Design the loop that a battery strap is threaded through. It sits on the flat top of a drone's moulded tank, one on each side of the battery. Two M4 threaded inserts lie flush in the tank, nominally 46 mm apart along the loop; the tank's shrinkage can shift each by 0.5 mm. The M4 screws are 10 mm long and must reach 4 to 6 mm into them. The strap is 30 mm wide and 1.5 mm thick, passes under the loop, and folds back over it. The battery weighs 4.2 kg, and at 2 g the strap pulls up with 41 N on each side. Batteries are changed many times a day, with spray liquid about. 800 a year.

A low bar with a tunnel under it does the job. It is milled from 6061 flat bar, underside first, and anodised: 56 mm long with round ends, 10 mm wide and 5 mm high.

The tunnel is 33 mm wide and 2.5 mm high, so the strap slides without bunching. That leaves 2.5 mm of metal over it. With 41 N at mid-span, 41 x 33/4 = 338 N mm over the 9.7 mm³ of its rounded section gives 35 MPa.

The strap is pulled round the bar at every battery change, and sharp edges would chafe it through. So the bar's four long edges over the tunnel, two above and two below, are rounded to 1 mm. A ball cutter rounds the lower two from below, with the tunnel, and the upper two from above.

The screw holes are slots, 6 mm long and 4.5 mm wide, along the bar. They let each screw move 1 mm either way from its nominal place, which covers the tank's shrinkage. The solid ends beside the tunnel carry the screws, so tightening them does not bend the bar.

The model, in CadQuery:

```python
"""Strap anchor."""

import cadquery as cq

M4_CLEAR = 4.5
ANCHOR_HOLES = 23
ANCHOR_W = 10
ANCHOR_H = 5
ANCHOR_GAP = (33, 2.5)
ANCHOR_ROUND = 1  # keeps the bar from chafing the strap
ANCHOR_SLOT = 6  # takes up the scatter of the tank's shrinkage
ON_BASE = (True, True, False)

# the bar over the tunnel
bar = (
    cq.Workplane("XY", origin=(0, 0, ANCHOR_GAP[1]))
    .box(ANCHOR_W, ANCHOR_GAP[0], ANCHOR_H - ANCHOR_GAP[1], centered=ON_BASE)
    .edges("|Y")
    .fillet(ANCHOR_ROUND)
)

anchor = (
    cq.Workplane("XY")
    .slot2D(2 * ANCHOR_HOLES + ANCHOR_W, ANCHOR_W, 90)
    .pushPoints([(0, -ANCHOR_HOLES), (0, ANCHOR_HOLES)])
    .slot2D(ANCHOR_SLOT, M4_CLEAR, 90)
    .extrude(ANCHOR_H)
    .cut(cq.Workplane("XY").box(2 * ANCHOR_W, ANCHOR_GAP[0], ANCHOR_H, centered=ON_BASE))
    .union(bar)
)

result = anchor
```
